A tank floor scanner has a magnet that is switched by turning a rotor between two steel poles. This part holds the rotor's magnets together.

1. It takes eight neodymium discs, 75.8 mm across and 44 mm long, in a row. They are magnetised across and repel each other along the axis with 1.3 kN. Allow 4 mm in length for scatter and glue.
2. A journal of 75.9 mm diameter plugs 16 mm into each end. An 8 mm cross pin, 80 mm long, holds each journal, 8 mm from the end.
3. The rotor turns inside a fixed liner of 81 mm bore.
4. It must not short the magnets' field.
5. It works in fuel or water; the inside is filled with epoxy.
6. Five are needed a year.

The magnets fix the bore and the liner fixes the outside, so the wall has to be thin: 76 mm bore, 80 mm outside, 2 mm of metal and 0.5 mm of running gap all round. Stainless 316 is practically non-magnetic, so the flux passes through it to the poles, and it stands fuel and water.

Length is 8 × 44 + 4 + 2 × 16 = 388 mm. Drawn tube is sawn to that length and honed, because the discs have only 0.2 mm of play on diameter.

The pin holes are reamed to 8.03 mm through both walls, 8 mm from each end. The magnets' 1.3 kN bears on two walls: 1,300 / (2 × 2 × 8) = 41 MPa. The 4 mm of metal beyond each hole shears at 1,300 / (4 × 4 × 2) = 41 MPa as well, so 2 mm is enough.

The model, in OpenSCAD:

```openscad
// Rotor sleeve.

$fn = 192;

DOWEL_SLIP = 8.03;
ROTOR_D = 80;
SLEEVE_WALL = 2;
ROTOR_LENGTH = 388;
PLUG_IN = 16;  // depth of a journal in the sleeve; 4 are left for the magnets' scatter and their nine glue lines

ROTOR_BORE = ROTOR_D - 2 * SLEEVE_WALL;
ROTOR_PIN_Z = (ROTOR_LENGTH - PLUG_IN) / 2;
eps = 0.1;

module ring(bore, d, length) {
    difference() {
        cylinder(d = d, h = length, center = true);
        cylinder(d = bore, h = length + 2 * eps, center = true);
    }
}

module sleeve() {
    difference() {
        ring(ROTOR_BORE, ROTOR_D, ROTOR_LENGTH);
        for (s = [1, -1])
            translate([0, 0, s * ROTOR_PIN_Z])
                rotate([90, 0, 0])
                    cylinder(d = DOWEL_SLIP, h = ROTOR_D + 2 * eps, center = true);
    }
}

sleeve();
```
